Two thin lines of a vacuum oven, to its gauge and its vent, plug into O-ring couplings, and this piece closes each coupling's rear end, keeps the seal in and guides the tube; at 600 ovens that is 1200 a year. The coupling's body, in stainless steel or brass, ends in an outside thread M14 × 1, 12 mm long, and from its mouth a 9.5 mm bore runs in 6 mm, holding an O-ring of 2 mm cord and, behind it and flush with the mouth, a loose ring 3.5 mm long with a 6.6 mm bore and 9.4 mm outside. The tube, 6.35 mm, is met blind when the control panel with its couplings is pushed on from the front, and vacuum draws the seal inward, so only the tube's friction on withdrawal pulls it out.

The O-ring seals by being squeezed between tube and bore, (9.5 − 6.35) ÷ 2 = 1.6 mm for a 2 mm cord. The nut therefore doesn't have to press it; it only has to stop on the body's mouth and hold the loose ring there. That leaves 6 − 3.5 = 2.5 mm for the cord however hard the nut is tightened.

It is a cap nut 12 mm long with a 3 mm floor. The floor's 6.6 mm bore covers the loose ring and guides the tube with 0.12 mm all round. Its outer edge has a 0.6 mm chamfer, because the tube arrives blind.

The M14 × 1 thread is 9 mm deep with a 2 mm relief at the floor, so that the body's end can reach the floor. About 7 mm engages, ample for such small forces.

Brass C360 is turned from 17.46 mm hexagon bar, so the spanner flats need no milling, and it doesn't seize on a stainless thread.

The model, in CadQuery:

```python
"""Small coupling nut."""

import math
import cadquery as cq

COUPLING_THREAD, COUPLING_FLATS = 14, 17.46
TUBE_BORE = 6.6
PITCH = 1
START, FLOOR, MOUTH = -3, 0, 9


def hexagon_land(flats, start, end):
    """Profile points over the corners of a hexagon, which are chamfered at 30 degrees."""
    face, clear = flats / 2 - 0.3, 0.58 * flats
    run = math.copysign((clear - face) * math.tan(math.radians(30)), end - start)
    return [(face, start), (clear, start + run), (clear, end - run), (face, end)]


def tapped(d, pitch, floor, mouth):
    """Profile points of a blind inside thread, from its relief at the floor to its chamfered mouth."""
    relief = floor + 2 * pitch
    return [
        (d / 2 + 0.15, floor),
        (d / 2 + 0.15, relief),
        (d / 2, relief),
        (d / 2, mouth - 0.2),
        (d / 2 + 0.2, mouth),
    ]


bore = TUBE_BORE / 2
profile = [
    *hexagon_land(COUPLING_FLATS, MOUTH, START),
    (bore + 0.6, START),
    (bore, START + 0.6),
    (bore, FLOOR),
    *tapped(COUPLING_THREAD, PITCH, FLOOR, MOUTH),
]

hexagon = (
    cq.Workplane("XY")
    .workplane(offset=START)
    .polygon(6, COUPLING_FLATS / math.cos(math.radians(30)))
    .extrude(MOUTH - START)
)

nut = (
    cq.Workplane("XZ")
    .polyline(profile)
    .close()
    .revolve(360, (0, 0, 0), (0, 1, 0))
    .intersect(hexagon)
)

result = nut
```
